A heated aluminium pan at up to 150 °C hangs 29 mm above a steel base plate. This part lies on the plate and keeps the pan's heat out of it.

Take the point under the pan's centre as datum. Four posts of 12 mm diameter pass through at (±68, ±38). Upright insulation boards, 10 mm thick, stand on this part round the pan, with their inner faces 164 x 106 mm apart. At (0, 0) a reset button must be reached from below, and at (62, -8) a set screw; the plate's hole plugs there spread to 6.5 mm and rise 5.5 mm above it.

The button ends 11 mm above the plate; the heater's terminal block ends at 15 mm, and wires run at about that height. The clear floor is 188 x 128 mm. We need 2,000 a year.

It has to insulate at 150 °C and carry only the upright boards, so ceramic fibre board suits it. The outline is laser cut, which needs no tool.

The size follows from the boards: 164 + 20 by 106 + 20 gives 184 x 126 mm, so they stand on it over their full thickness.

I make it 10 mm thick. That ends 1 mm below the reset button and leaves 5 mm under the terminal block for the wires. Taking 0.1 W/mK and the full 125 K across it, the loss is 0.1 x 0.0232 / 0.01 x 125 = 29 W at most; the air above it lowers that.

The post holes are 12.5 mm, a quarter of a millimetre clear all round, so the loose posts drop into the mat without a wide gap, and it keeps them in place until their screws are in. The two service holes are 10 mm, which clears the spread plugs and leaves room for a tool.

The part in FreeCAD (millimetres):

```python
"""Floor mat. Insulation under the well"""

import FreeCAD as App
import Part
from FreeCAD import Vector

WELL_L = 154
WELL_W = 96
RIM_L = WELL_L + 10
RIM_W = WELL_W + 10
LOCK_AT = (62, -8)
SERVICE_HOLES = [(0, 0), LOCK_AT]
STANDOFFS = [(x, y) for x in (-68, 68) for y in (-38, 38)]
MAT_T = 10
MAT_HOLE = 12.5
PAD_HOLE = 10
MAT_L, MAT_W = RIM_L + 2 * MAT_T, RIM_W + 2 * MAT_T

mat = Part.makeBox(MAT_L, MAT_W, MAT_T, Vector(-MAT_L / 2, -MAT_W / 2, 0))
holes = [Part.makeCylinder(MAT_HOLE / 2, MAT_T + 2, Vector(x, y, -1)) for x, y in STANDOFFS]
holes += [Part.makeCylinder(PAD_HOLE / 2, MAT_T + 2, Vector(x, y, -1)) for x, y in SERVICE_HOLES]
mat = mat.cut(holes)

result = mat
Part.show(result)
```
